The fixed foot of a seven-axis massage arm joins its first rotary drive to a round steel plate, 153 mm across, on the pedestal, and passes 200 N m of overturning moment and 123 N m about its axis. From the plate's face upward: four M8 threads and two 6 mm dowels lie on a 142 mm circle; the drive's 110 mm band rests 91 mm up, held from below by eight M5 screws on a 98 mm circle and clocked by a 3 mm dowel, which stands 4 mm out of its underside on the same circle, 11.25 degrees from straight back toward the left, with a 76 mm brake hanging under it; and the turning joint begins 147 mm up, where the skin must be 124 mm across and the bore 114 mm. A plate of 62 x 36 mm with an M20 socket goes into the left side, 38 mm up; the surface is wiped with disinfectant, and 200 are made a year.

A hollow, tapering body with a ledge inside would waste most of a billet, so it is sand cast in A356-T6 round one core. Only both ends, the ledge, the screws' flutes and seats, and the socket's recess are milled; the flutes have no draft and clear the 13 mm screw heads by just 0.5 mm, too little for a cast face. The wall is 5 mm, and the skin narrows from 164 mm at the foot to 124 mm at the joint.

The M8 screws must be reached from above. Each stands in an 18 mm flute down the flank, on a seat 13 mm thick. With the far edge of the plate as pivot, 200 N m pulls about 790 N on each of two screws (200 / (2 x 0.127 m)), little for M8.

The drive sits on a 9 mm ledge with a 110 mm pilot, and the ledge's 84 mm hole lets the brake through. The socket's plate lies on the floor of an oval recess of 63 x 37 mm, below the skin.

CAD program (OpenSCAD, mm):

```openscad
// Arm base.

$fn = 96;
eps = 0.01;

BASE_H = 150;  // mounting face to seam 1
SEAM = 2.75;  // a link ends this far from the middle of its seam
CLEAR_5 = 5.5;
CLEAR_8 = 9;
LEAD_IN = 0.5;  // chamfer on every pilot and seat
BOLTS = 8;
BOLT_PHASE = 22.5;
SLIP = 0.1;
STEP = 1;  // the flexure's hub stands this far behind its rim
PILOT = 3;  // depth of the pilots in links and spools
FLOOR = 10;  // back wall of the motor housing
CLOCK_DOWEL = 3;
CLOCK_AT = -11.25;

// The large cartridge's sizes, and the levels that follow from them
flexure_h = 8;
ring_h = 13;
cup_length = 32;
web = 7;
motor_length = 24;
band_d = 110;
band_pcd = 98;
stator_ledge = 9;
stator_bore = 84;
ring_top = -flexure_h - STEP;
ring_foot = ring_top - ring_h;
gear_foot = ring_foot - cup_length;
web_foot = gear_foot - web;
motor_mid = web_foot - 1 - motor_length / 2;
motor_floor = motor_mid - motor_length / 2 - 1;
back = motor_floor - FLOOR;

SEAM_D = 124;
FACE = 38;  // output face, past its seam
MOUTH = 5;
WALL = 4;
BASE_OUTLINE = [[82, 0], [81, 12], [78, 28], [71, 48], [66, 75], [64, 105], [62, BASE_H - SEAM]];
OUTLINE_STEPS = 4;  // facets between two points of the outline
ROUND = 180;  // facets around the body

wall = 5;
flange = 10;
flange_id = 128;
bolt_pcd = 142;
bolt_seat = 13;
pocket_d = 18;
pocket_r = 73;
boss_d = 27;
dowel = 6;
recess = [37, 63];
recess_z = 38;
recess_y = -62;
screws = 46;
socket_d = 22;

base_ledge = BASE_H + FACE + back;


// Tangents of a smooth curve through points h apart, with slopes d between them
function relax(h, d, m, rounds = 40) =
    rounds == 0 ? m :
    relax(h, d, [for (i = [0 : len(m) - 1])
        i == 0 || i == len(m) - 1 ? m[i] :
        (3 * (h[i] * d[i - 1] + h[i - 1] * d[i]) - h[i] * m[i - 1] - h[i - 1] * m[i + 1])
            / (2 * (h[i - 1] + h[i]))], rounds - 1);

function hermite(p0, p1, m0, m1, u) =
    p0 * (1 + 2 * u) * pow(1 - u, 2) + p1 * u * u * (3 - 2 * u)
    + m0 * u * pow(1 - u, 2) - m1 * u * u * (1 - u);

// A cubic spline through p that starts along t0 and ends along t1
function spline(p, t0, t1) =
    let (n = len(p) - 1,
         h = [for (i = [0 : n - 1]) norm(p[i + 1] - p[i])],
         d = [for (i = [0 : n - 1]) (p[i + 1] - p[i]) / h[i]],
         m = relax(h, d, [for (i = [0 : n]) i == 0 ? t0 / norm(t0) : i == n ? t1 / norm(t1) : d[i]]))
    concat([for (i = [0 : n - 1], k = [0 : OUTLINE_STEPS - 1])
        hermite(p[i], p[i + 1], h[i] * m[i], h[i] * m[i + 1], k / OUTLINE_STEPS)], [p[n]]);

base_curve = spline(BASE_OUTLINE, [-0.03, 1], [-0.04, 1]);


// Places on a screw circle
module on_circle(pcd, z = 0, count = BOLTS, phase = BOLT_PHASE)
    for (k = [0 : count - 1])
        rotate([0, 0, phase + 360 * k / count])
            translate([pcd / 2, 0, z])
                children();

// A flat-bottomed hole down from the current place
module bore(d, depth, above = 0)
    translate([0, 0, -depth])
        cylinder(d = d, h = depth + above);

module slot(length, width)
    hull()
        for (side = [-1, 1])
            translate([0, side * (length - width) / 2])
                circle(d = width);

module drill_ledge() {
    on_circle(band_pcd, base_ledge)
        bore(CLEAR_5, stator_ledge + eps, eps);
    on_circle(band_pcd, base_ledge, 1, CLOCK_AT)
        bore(CLOCK_DOWEL + 0.2, stator_ledge + eps, eps);
}

module base_outline(inset = 0, past = 0) {
    first = base_curve[0];
    last = base_curve[len(base_curve) - 1];
    polygon(concat(
        [[0, first[1] - past]],
        past > 0 ? [[first[0] - inset, first[1] - past]] : [],
        [for (p = base_curve) [p[0] - inset, p[1]]],
        past > 0 ? [[last[0] - inset, last[1] + past]] : [],
        [[0, last[1] + past]]));
}

module base_bore() {
    mouth = SEAM_D / 2 - MOUTH;
    pilot = band_d / 2;
    top = BASE_H - SEAM;
    hole = stator_bore / 2;
    C = LEAD_IN;
    polygon([
        [0, top + 1], [mouth + C + 1, top + 1], [mouth, top - C], [mouth, top - 12],
        [pilot + C + 1, top - 12], [pilot + C + 1, base_ledge + PILOT + 1],
        [pilot, base_ledge + PILOT - C], [pilot, base_ledge],
        [hole, base_ledge], [hole, base_ledge - stator_ledge],
        [pilot, base_ledge - stator_ledge], [pilot, base_ledge - stator_ledge - 3],
        [0, base_ledge - stator_ledge - 3]]);
}

// On the recess's floor, facing out
module base_socket()
    translate([0, recess_y, recess_z])
        rotate([90, 0, 0])
            children();

module base_room()
    difference() {
        rotate_extrude($fn = ROUND)
            base_outline(wall, 1);
        // flange
        difference() {
            translate([0, 0, -2])
                cylinder(d = 200, h = flange + 2);
            translate([0, 0, -3])
                cylinder(d = flange_id, h = flange + 4, $fn = ROUND);
        }
        // ledge
        translate([0, 0, base_ledge + PILOT])
            bore(200, PILOT + stator_ledge);
        // mouth
        translate([0, 0, BASE_H])
            bore(200, 14);
        on_circle(2 * pocket_r, -2, 4, 45)
            cylinder(d = boss_d, h = base_ledge + 2);
        base_socket()
            translate([0, 0, -wall - 1])
                linear_extrude(30)
                    slot(recess[1] + 2 * WALL, recess[0] + 2 * WALL);
    }

module arm_base()
    difference() {
        rotate_extrude($fn = ROUND)
            base_outline();
        base_room();
        rotate_extrude($fn = ROUND)
            base_bore();
        on_circle(2 * pocket_r, bolt_seat, 4, 45)
            bore(pocket_d, 0, above = BASE_H);
        on_circle(bolt_pcd, bolt_seat, 4, 45)
            bore(CLEAR_8, bolt_seat + eps, eps);
        on_circle(bolt_pcd, 0, 2, 0)
            rotate([180, 0, 0])
                bore(dowel + SLIP, 7, eps);
        drill_ledge();
        base_socket() {
            linear_extrude(30)
                slot(recess[1], recess[0]);
            bore(socket_d + 8, wall + 1 + eps, eps);
            for (side = [-1, 1])
                translate([0, side * screws / 2, 0])
                    bore(3, wall + 1 + eps, eps);
        }
    }

arm_base();
```
